This shaft lets a camera fork turn endlessly in its housing and brings the wires through. Datum is the fork's seat for it: a recess 44 mm across and 4 mm deep, with four M3 threads on a 36 mm circle. In its floor lies an O-ring, 20 x 1.5 mm, which keeps sewage from the wires. Distances run rearward from the recess's rim.

A lip seal for a 27 mm shaft sits from 2 to 7 mm. Two 6805 bearings (25 mm bore, 7 wide) follow, at 8 to 15 and 36 to 43 mm, with a spacer between their inner rings. Behind them a gear with a 25 mm recess, 2 mm deep, is to clamp the inner rings. A capsule slip ring, 12.5 mm in diameter and 26 long, has to sit inside the rear end.

Fork and camera weigh 2.1 kg; take their weight 150 mm ahead of the rim at the most. Torque is 1 N m. Sewage reaches the seal. We make 300 a year.

With the weight 150 mm ahead, the front bearing sees 21 N x 189.5 / 28 = 142 N, so strength doesn't size this shaft. Seal, bearings and slip ring do.

It is turned from stainless 303, because the seal runs directly on it in sewage. A 43.94 mm flange centres in the fork's recess and takes four countersunk M3 screws, flush with the bearing side. A 27 mm collar, 8 mm long, is both the seal's track and the first bearing's shoulder. From there the shaft is 25 mm. The collar's rear edge is a square step, 1 mm high. Pushed in through the seal, it can cut the lip. A taper can't cure that: the lip wants one that starts at about 24.5 mm, and the bearing needs the full 27 mm as its shoulder. So the seal doesn't go into the housing ahead of the shaft. With the shaft screwed to the fork, the seal goes on first, over a greased sleeve that fits the 25 mm. Its nose starts at 24.5 mm, past the shaft's end, and it widens to just over 27 mm at the collar. The sleeve comes off, and as the shaft goes into the bearings, two half rings, 1.9 mm thick, between flange and seal push the seal home. They come out sideways through the 2 mm gap. Sleeve and half rings are tools, and one set serves all 300 a year. Whenever the shaft has been out, a new seal goes on in the same way.

It ends at 44.8 mm, 1.8 mm past the last bearing. That centres the gear but leaves 0.2 mm in its recess, so the gear presses on the rings and not on the shaft. Three M3 threads in the end face draw it up.

The rear bore is 12.6 mm and 26 deep for the slip ring. A 10 mm bore carries the wires on.

The model, in OpenSCAD:

```openscad
// Roll shaft.

$fn = 96;
eps = 0.01;

// M3 screws
SCREW = 3;
PITCH = 0.5;
CLEARANCE = 3.4;
LEAD_IN = 0.5;

// Points evenly spaced on a circle.
function ring_of(radius, count, first = 0) =
    [for (k = [0 : count - 1]) let (a = first + 360 * k / count) radius * [cos(a), sin(a)]];

ROLL_LEDGE = 1;
ROLL_GEAR_SCREWS = ring_of(9.5, 3);
ROLL_FLANGE_SCREWS = ring_of(18, 4, 45);
CAPSULE_L = 26;
FORK_REAR = -42;

length = ROLL_LEDGE + 1.8 - FORK_REAR;

// Round holes down from height z at each point; steps are [diameter, depth].
module sink(z, points, steps) {
    last = steps[len(steps) - 1];
    corners = concat(
        [[0, eps], [steps[0][0] / 2, eps]],
        [for (s = steps) [s[0] / 2, -s[1]]],
        last[0] > 0 ? [[0, -last[1]]] : []
    );
    for (p = points)
        translate([p[0], p[1], z])
            rotate_extrude()
                polygon(corners);
}

// A blind thread of that depth, with its drilled run-out.
module tap(z, points, d, depth) {
    core = d - PITCH;
    bottom = depth + 1.6 * PITCH;
    sink(z, points, [[d, 0], [d, depth], [core, depth], [core, bottom], [0, bottom + 0.18 * core]]);
}

// For an ISO 10642 screw.
module countersink(z, points, d, depth) {
    sink(z, points, [[2.24 * d, 0], [CLEARANCE, (2.24 * d - CLEARANCE) / 2], [CLEARANCE, depth]]);
}

// The collar's rear edge stays square, as the bearing's shoulder; the seal goes on first, over a fitting sleeve
difference() {
    rotate_extrude()
        polygon([
            [5, -4], [21.5, -4], [21.97, -3.5], [21.97, 0],
            [13.5, 0], [13.5, 8], [12.5, 8],
            [12.5, length - LEAD_IN], [12, length],
            [6.3, length], [6.3, length - CAPSULE_L], [5, length - CAPSULE_L]
        ]);
    countersink(0, ROLL_FLANGE_SCREWS, SCREW, 4 + eps);
    tap(length, ROLL_GEAR_SCREWS, SCREW, 7);
}
```
